- Holds the rubber buffer that ends a manipulator column's swing.
- Stands on the top of a 20 mm steel base plate, inside the slewing ring.
- Buffer: 40 mm in diameter, 30 mm high, with an M8 stud 20 mm long. Its axis is level, 25 mm above the base plate. The centre of its rear face lies 143 mm from the slew axis.
- Peak force along the buffer's axis: 9 kN, either side's buffer taking it alone.
- The column's flange turns 52 mm above the base plate. The ring's bore has a radius of 171 mm.
- The buffer must be replaceable.
- 80 a year.

The buffer's 9 kN acts 25 mm above the base, so the foot of the lug sees 225 N m. With a section 40 mm wide and 20 mm thick, the modulus is 2,667 mm3 and the stress 84 MPa. That suits S235, which can be welded straight to the base plate.

The 20 mm thickness also gives the buffer's 20 mm stud its full length of thread, so no nut is needed behind, where there is little room. The lug is as wide as the buffer. At 46 mm it just covers the buffer's top edge at 45 mm and passes 6 mm under the turning flange.

The outline is laser-cut, with 8 mm radii on the two upper corners, and the M8 hole is tapped. A worn buffer unscrews from the lug.

The part in CadQuery (millimetres):

```python
"""Slew stop lug, drawn lying on its back: y is the height above the base plate, and the buffer sits on the face at z = 20."""

import cadquery as cq

SLEW_STOP = dict(lug=(40, 46), hole=25, m=8)
LUG_T = 20


def buffer_lug(stop):
    width, height = stop["lug"]
    return (
        cq.Workplane("XY")
        .rect(width, height)
        .extrude(LUG_T)
        .translate((0, height / 2, 0))
        .edges("|Z and >Y")
        .fillet(8)
        .cut(cq.Workplane("XY").center(0, stop["hole"]).circle(stop["m"] / 2).extrude(LUG_T))
    )


result = buffer_lug(SLEW_STOP)
```
